Between the rollers of a rubber-tracked base, wear pieces hang above the lower track run and catch it if a stone lifts it. They need a removable carrier.

- Two strips run along the beam, their inner edges 52.5 mm from the track's centre line. Each has an M12 thread, 20 mm deep, 65 mm from that line.
- The bolts are M12 x 35.
- Three wear pieces, each 25 mm thick and 88 mm long, are welded side by side beneath, 75 mm across in all.
- Rollers ahead and behind leave 59 mm each way from the bolt line.
- The guide horns' tops run 50 mm below the strips, and the wear pieces need at least half of that.
- A stone can press up with 29 kN, shared at 25 mm either side of centre.

Quantity: 120 a year, used in mud.

The carrier is a short bridge between two strips, so I check it in bending. With half of the 29 kN at 25 mm and the support taken at the bolt, 65 mm out, the moment is 14.5 kN x 40 mm = 580 Nm. A plate 100 mm long and 20 mm thick sees 87 MPa, which S355 carries easily. It also takes the welds to the wear pieces.

The outline is laser-cut, 154 x 100 mm with 10 mm corners, and two 13.5 mm holes are drilled 130 mm apart. The 100 mm length leaves 6 mm beyond each end of the wear pieces for a fillet, and 9 mm to the rollers. At 20 mm thick, the bolts still have 15 mm in their threads, and 30 mm remains below for the wear pieces. Two bolts release the whole guide once it is worn.

The part in CadQuery (millimetres):

```python
"""Guide pad."""

import cadquery as cq

LOWER = dict(over=154, bolt=12, bolts=130)
GUIDE_PAD_L, GUIDE_PAD_T = 100, 20  # bolted across both roller strips
CLEAR = {6: 6.6, 8: 9, 10: 11, 12: 13.5, 16: 17.5}

result = (
    cq.Workplane("XY")
    .box(LOWER["over"], GUIDE_PAD_L, GUIDE_PAD_T, centered=(True, True, False))
    .edges("|Z")
    .fillet(10)
    .faces(">Z")
    .workplane(origin=(0, 0, GUIDE_PAD_T))
    .rarray(LOWER["bolts"], 1, 2, 1)
    .hole(CLEAR[LOWER["bolt"]])
)
```
